This inner half of a toy robot's forearm, for either arm, forms the elbow's pivot and holds the hand. Datum: elbow axis and seam; wrist at x 66 mm. On the seam lies the upper arm's disc, 30 across, its web 1.8 thick with an 8.3 bore and a slot 3.4 wide on 10.7 radius, spanning 123 degrees between centres; travel is 85 degrees. A drum with two 1.2 mm keys is screwed on 4.5 outside the seam, from this side. The outer half has 3 mm sockets at (27, 10.5) and (52, -10), and a screw floor at x 37, 1.9 outward. The hand's 8 mm peg enters 13.5; its groove, 8 to 10.8 from the wrist, has eight flats at 3.55 radius and a far ramp of 25 degrees. It must click round and pull out. Lifting bends the elbow with 0.67 N m. 100,000 a year.

Lifting the robot is the worst case, and the waist beside the elbow is the thinnest place. There I put a bridge 17 mm wide and 4 deep with three ribs inside. Its section modulus is about 20 mm³, so 0.67 N m gives 34 MPa. ABS just bears that, and it needs a test.

The pivot is 7.9 across, with notches for the drum's keys and a counterbore for the screw. A curved lug in the disc's slot ends the travel: the slot's 123 degrees, plus 2 for play, less 85 leave 40 for the lug. It is centred on the forearm's axis, so the piece fits both arms.

At the wrist a U-shaped slot frees a tab 7 mm long and 0.9 thick, whose barb presses 0.1 into the peg's flats. Its sloping flank lets the peg in, and the groove's ramp lets it out. The shell is moulded with no side core, as the slot shuts off against the core.

CAD program (build123d, mm):

```python
"""Forearm inner."""

import math
from functools import cache
from build123d import *

WALL = 1.5
RIB = 1.2
DRAFT = math.tan(math.radians(1.5))
FINE_DRAFT = math.tan(math.radians(0.8))  # ribs, bosses and bores
PLAY = 0.1  # a side, between pieces that lie in each other; also what a mould holds
LEAD_IN, SEAT_L = 0.4, 2.8  # a seat is short, as it has no draft
PEG_D = 3
PEG_L = 2.9
POST_D = 3.6
PILOT_D = 1.75
CLEAR_D = 2.4
BOSS_D = 4.4
HEAD_ROOM = 5
RUNNING = 0.2
ELBOW_R = 15
ELBOW_PIVOT_D = 8
ELBOW_WEB = 1.8
KEY_R = 2.8
KEY_H = 1.5
STOP_R = 10.7
STOP_W = 3
STOP_ARC = 40
WASHER_D = 16
PIVOT_END = 4.5
WRIST = 66
FOREARM = [(12, 6), (19, 15), (32, 19), (50, 17.5), (62, 14), (65, 6)]
FOREARM_INSIDE = [(18, 3), (23, 8), (32, 10), (42, 9), (49, 6), (52, 2.5)]
FOREARM_INSIDE_H = 7.2
FOREARM_SCREW = (37, 0)
FOREARM_SEAT = 3.4
FOREARM_PEGS = [(27, 10.5), (52, -10)]
WAIST_RIB_X, WAIST_RIB_PITCH = (STOP_R, 22), 3.6  # three ribs run from the stop's lug through the waist
ELBOW_INNER = [(ELBOW_R, 0), (14.5, 2), (11, 6.7)]  # radius, height
WRIST_R, WRIST_PEG_D, WRIST_PEG_L = 7.5, 8, 13.5
WRIST_GROOVE = (8, 10.8)
WRIST_GROOVE_R = 3.55
TAB_W = 5
TAB_L = 7
TAB_SLOT = 1
TAB_T = 0.9
BARB_W, BARB_PRESS = 3, 0.1  # the barb is drawn so far into the peg; each corner of the groove lifts it 0.3 more


def both(half, axis=0):
    """The whole outline from its half: mirrored in x, or in y if axis is 1."""
    return [*half, *[tuple(-v if k == axis else v for k, v in enumerate(p)) for p in reversed(half)]]


def oblong(width, height, radius, x=0, y=0):
    return [(x + i * width / 2, y + j * height / 2, radius) for i, j in ((1, -1), (1, 1), (-1, 1), (-1, -1))]


def corners(outline):
    """Each corner with the one before and the one after it."""
    points = [Vector(p[0], p[1]) for p in outline]
    return zip(points[-1:] + points[:-1], points, points[1:] + points[:1])


def inset(outline, distance):
    """The outline moved inward by a distance."""
    turn = math.copysign(1, sum(b.cross(c).Z for _, b, c in corners(outline)))
    moved = []
    for (a, b, c), corner in zip(corners(outline), outline):
        u, v = (b - a).normalized(), (c - b).normalized()
        p = b + Vector(-u.Y - v.Y, u.X + v.X) * (turn * distance / (1 + u.dot(v)))
        moved.append((p.X, p.Y, *[r and max(r - distance * math.copysign(1, turn * u.cross(v).Z), 0.3) for r in corner[2:]]))
    return moved


def spans(outline):
    """The outline as conics (start, corner, end, weight); a straight one has no weight."""
    if len(outline[0]) == 2:
        return [((a + b) / 2, b, (b + c) / 2, 1) for a, b, c in corners(outline)]
    halves = [math.radians((a - b).get_angle(c - b)) / 2 for a, b, c in corners(outline)]
    legs, bends = [corner[2] / math.tan(half) for corner, half in zip(outline, halves)], []
    for k, (a, b, c) in enumerate(corners(outline)):
        room = [0.96 * (p - b).length / (legs[k] + legs[i % len(legs)] + 1e-9) for p, i in ((a, k - 1), (c, k + 1))]
        leg = legs[k] * min(1, *room)
        bends.append((b + (a - b).normalized() * leg, b, b + (c - b).normalized() * leg, math.sin(halves[k])))
    runs = [(bend[2], (bend[2] + following[0]) / 2, following[0], None) for bend, following in zip(bends, bends[1:] + bends[:1])]
    return [span for bend, run in zip(bends, runs) for span in (bend, run) if (span[2] - span[0]).length > 1e-6]


def loop(outline, z=0, slope=(0, 0), crown=None):
    """The outline as a closed wire at a height: on a plane that may slope in x and y, or above a crown."""
    def edge(a, b, c, weight):
        steps = [0, 0.25, 0.5, 0.75, 1] if crown else [0, 0.5, 1] if weight else [0, 1]
        shares = [((1 - t) ** 2, 2 * t * (1 - t) * (weight or 1), t ** 2) for t in steps]
        plan = [(a * i + b * j + c * k) / (i + j + k) for i, j, k in shares]
        points = [Vector(p.X, p.Y, z + (crown_z(crown, p.X, p.Y) if crown else slope[0] * p.X + slope[1] * p.Y)) for p in plan]
        return Edge.make_spline(points, parameters=steps) if crown or weight == 1 else Edge.make_three_point_arc(*points) if weight else Edge.make_line(*points)

    return Wire([edge(*span) for span in spans(outline)])


def stack(outline, *levels):
    """A body ruled through the outline at levels (inset, z)."""
    return Solid.make_loft([loop(inset(outline, d), z) for d, z in levels], ruled=True)


def prism(outline, z0, z1, draft=DRAFT):
    """The outline raised from z0 to z1; it narrows by the draft on the way."""
    return stack(outline, (0, z0), (draft * abs(z1 - z0), z1))


def block(x0, x1, y0, y1, z0, z1, draft=0):
    return prism(oblong(abs(x1 - x0), abs(y1 - y0), 0, (x0 + x1) / 2, (y0 + y1) / 2), z0, z1, draft)


def turned(profile, x=0, y=0):
    """A profile of (radius, z) revolved about an upright axis."""
    face = Face(Wire.make_polygon([(x + r, y, z) for r, z in profile]))
    return Solid.revolve(face, 360, Axis((x, y, 0), (0, 0, 1)))


def post(x, y, d, z0, z1, draft=FINE_DRAFT):
    """A round post that is d across at z0 and grows by the draft toward z1."""
    return turned([(0, z0), (d / 2, z0), (d / 2 + draft * abs(z1 - z0), z1), (0, z1)], x, y)


def peg(x, y, z, way, d=PEG_D, length=PEG_L):
    """A locating peg with its lead-in, for a hole of d, from z up (way 1) or down (-1)."""
    r, tip = d / 2 - PLAY, z + way * length
    return turned([(0, z), (r, z), (r, tip - way * LEAD_IN), (r - LEAD_IN, tip), (0, tip)], x, y)


def tube(x, y, z, outside, inside, draft=FINE_DRAFT):
    """A boss that is cored down to the wall, with its mouth at z."""
    r, mouth, taper = inside / 2, LEAD_IN * 0.75, 30 * FINE_DRAFT
    return turned([(r + mouth, z), (outside / 2, z), (outside / 2 + 30 * draft, z + 30), (r + SEAT_L * FINE_DRAFT - taper, z + 30), (r, z + SEAT_L), (r, z + mouth)], x, y)


def screw_boss(x, y, z):
    return tube(x, y, z, BOSS_D, PILOT_D)


def pegged_post(x, y, z=0):
    return post(x, y, POST_D, z, 60) + peg(x, y, z, -1)


def barrel(profile, wall=0):
    """A body about the z axis through (radius, z), flat at its last point, less a wall."""
    half = inset(both([(r, z, 0) for r, z in profile]), wall)[:len(profile)]
    foot = profile[0][1]
    return turned([(0, foot), (half[0][0], foot), *[p[:2] for p in half[1:]], (0, half[-1][1])])


def spindle(profile, wall=0, y=0):
    """The half above z = 0 of a body about a level axis, through (x, radius) from end to end, less a wall."""
    upper = inset(both([(x, r, 0) for x, r in profile], 1), wall)[:len(profile)]
    face = Face(Wire.make_polygon([(upper[0][0], y), *[(x, y + r) for x, r, _ in upper], (upper[-1][0], y)]))
    return Solid.revolve(face, 180, Axis((0, y, 0), (1, 0, 0)))


def patches(*rings):
    """The smooth faces that two or three rings (outline, its height at a point, weight) span."""
    faces = []
    for row in zip(*[spans(outline) for outline, _, _ in rings]):
        net = [[p + Vector(0, 0, (height(b) + height(p * 2 - b)) / 2) for p in (a, b, c)] for (a, b, c, _), (_, height, _) in zip(row, rings)]
        faces.append(Face.make_bezier_surface(net, [[w, w * (span[3] or 1), w] for span, (_, _, w) in zip(row, rings)]))
    return faces


def level(z, slope=(0, 0)):
    return lambda p: z + slope[0] * p.X + slope[1] * p.Y


def mound(base, top, height, full, wall=0, slope=(0, 0)):
    """A smooth half body that rises from the base outline, with draft, and turns over to the top one. full: 2 is an ellipse, 5 nearly square.
    top: an outline, or the share of the base that stays flat."""
    top = [tuple(v * top for v in p) for p in base] if isinstance(top, float) else inset(top, wall)
    base, height, middle = inset(base, wall), height - wall * math.hypot(1, *slope), 2 ** (-1 / full)
    roof = level(height, slope)
    shoulder = inset(base, DRAFT * max(roof(Vector(p[:2])) for p in top))
    flank = patches((base, level(0), 1), (shoulder, roof, (middle - 0.5) / (1 - middle)), (top, roof, 1))
    return Solid(Shell([Face(loop(base)), *flank, Face(loop(top, height, slope))]))


def crown_centre(crown):
    """A crown is part of a sphere: (x, y, z of a point on it, its slopes there, its radius)."""
    x, y, z, slope_x, slope_y, radius = crown
    return Vector(x, y, z) - Vector(-slope_x, -slope_y, 1).normalized() * radius


def crown_z(crown, x, y):
    centre = crown_centre(crown)
    return centre.Z + math.sqrt(crown[5] ** 2 - (x - centre.X) ** 2 - (y - centre.Y) ** 2)


def flipped(shape):
    return shape.mirror(Plane.XY)


def hollowed(outer, room, standing):
    """A half shell above z = 0, with the bosses, ribs and wells that stand in its room; they may reach past the seam."""
    past = block(-200, 200, -200, 200, 0, -100)
    reaching = [s & past for s in standing if s.bounding_box().min.Z < -0.01]
    return outer.cut(room.cut(*standing)).fuse(*reaching)


def wrist_tube(wall):
    return spindle([(WRIST - 22, 3.5), (WRIST - 12, WRIST_R), (WRIST - 0.15, WRIST_R), (WRIST, 2)], wall)


@cache
def forearm_inner_skin(wall):
    bridge = prism(inset(oblong(20, 17, 0, 14), wall), 0, 4 - wall)
    return mound(both(FOREARM, 1), both(FOREARM_INSIDE, 1), FOREARM_INSIDE_H, 2.6, wall).fuse(barrel(ELBOW_INNER, wall), bridge, wrist_tube(wall))


def stop_arc(first, last, width):
    """A curved slot or lug on the circle of the elbow's stop."""
    with BuildSketch() as arc:
        SlotArc(Edge.make_three_point_arc(*[Vector(STOP_R, 0).rotate(Axis.Z, angle) for angle in (first, (first + last) / 2, last)]), width)
    return arc.sketch


def pivot_keys(play, top):
    """Two ribs in the drum's hub, or their notches in the end of the pivot: the drum turns with the forearm, so its screw can't work loose."""
    return [block(way * (KEY_R - play), way * (ELBOW_PIVOT_D / 2 + 1), -RIB / 2 - play, RIB / 2 + play, PIVOT_END - KEY_H - play, top, -FINE_DRAFT / 2) for way in (1, -1)]


def wrist_bore():
    return Plane.YZ * post(0, 0, WRIST_PEG_D + RUNNING, WRIST - WRIST_PEG_L - 0.5, WRIST + 1, 0)


TAIL_X = WRIST - WRIST_PEG_L + 1  # where the tail of the claw's peg bears
TAB_X = WRIST - WRIST_GROOVE[1] + PLAY  # the free end of the tab


def tail_rib():
    return prism(oblong(RIB, 11, 0, TAIL_X), 0, 20, -FINE_DRAFT)


def wrist_barb():
    """Under the end of the tab. The peg's tail lifts it over 35 degrees on the way in, and the ramp of the peg's groove at a firm pull."""
    tip, root = WRIST_GROOVE_R - BARB_PRESS, WRIST_R - TAB_T + 0.3
    side = [(TAB_X, root), (TAB_X, tip + 0.7), (TAB_X + 0.25, tip), (TAB_X + 1.3, tip), (TAB_X + 2.4, tip + 0.8), (TAB_X + 2.5, root)]
    return across_hand([(x, z, 0) for x, z in side], BARB_W)


def pivot_well(wall=0):
    """Seen from the inner side: the counterbore of the elbow's screw."""
    return post(0, 0, HEAD_ROOM + 2 * wall, 2 - PIVOT_END - wall, 9)


def waist_ribs():
    """They carry the forearm's side load into its disc, and stay clear of the upper arm's."""
    return [block(*WAIST_RIB_X, y - RIB / 2, y + RIB / 2, 2 * PLAY, 9, -FINE_DRAFT) for y in (-WAIST_RIB_PITCH, 0, WAIST_RIB_PITCH)]


def across_hand(profile, width):
    """A profile (x, z) drawn out across the hand."""
    return Plane.XZ * prism(profile, -width / 2, width / 2, 0)


standing = [post(0, 0, ELBOW_PIVOT_D - PLAY, -PIVOT_END, 9), post(0, 0, WASHER_D - 1, 0, 9) - post(0, 0, WASHER_D - 3.6, 0, 9, -FINE_DRAFT),
            extrude(Pos(0, 0, -ELBOW_WEB) * stop_arc(-STOP_ARC / 2, STOP_ARC / 2, STOP_W), 11, dir=(0, 0, 1), taper=-0.6), tail_rib(), *waist_ribs(),
            screw_boss(*FOREARM_SCREW, WALL - FOREARM_SEAT), *[pegged_post(x, y) for x, y in FOREARM_PEGS]]
with BuildPart() as inside:
    add(hollowed(forearm_inner_skin(0), forearm_inner_skin(WALL), standing), clean=False)
    add([flipped(notch) for notch in pivot_keys(PLAY, PIVOT_END)], clean=False, mode=Mode.SUBTRACT)
    mouth = turned([(0, 5), (HEAD_ROOM / 2, 5), (HEAD_ROOM / 2 + 0.9, 7), (0, 7)])
    add([pivot_well(), mouth, post(0, 0, CLEAR_D, -PIVOT_END, 0, 0), wrist_bore()], clean=False, mode=Mode.SUBTRACT)
    add(Plane.YZ * post(0, 0, 2 * (WRIST_R - TAB_T), TAB_X - 0.5, TAB_X + TAB_L, 0) & block(0, WRIST, -TAB_W / 2 - 0.5, TAB_W / 2 + 0.5, 0, 9), clean=False, mode=Mode.SUBTRACT)  # thins the tab
    with BuildSketch(Plane.XY.offset(4.2)):  # frees the tab that catches the claw's peg
        with Locations((TAB_X + (TAB_L - TAB_SLOT) / 2, 0)):
            Rectangle(TAB_L + TAB_SLOT, TAB_W + 2 * TAB_SLOT)
        with Locations((TAB_X + TAB_L / 2, 0)):
            Rectangle(TAB_L, TAB_W, mode=Mode.SUBTRACT)
    extrude(amount=5, clean=False, mode=Mode.SUBTRACT)
    add(wrist_barb(), clean=False)
with BuildPart() as part:
    add(flipped(inside.part), clean=False)

result = part.part
```
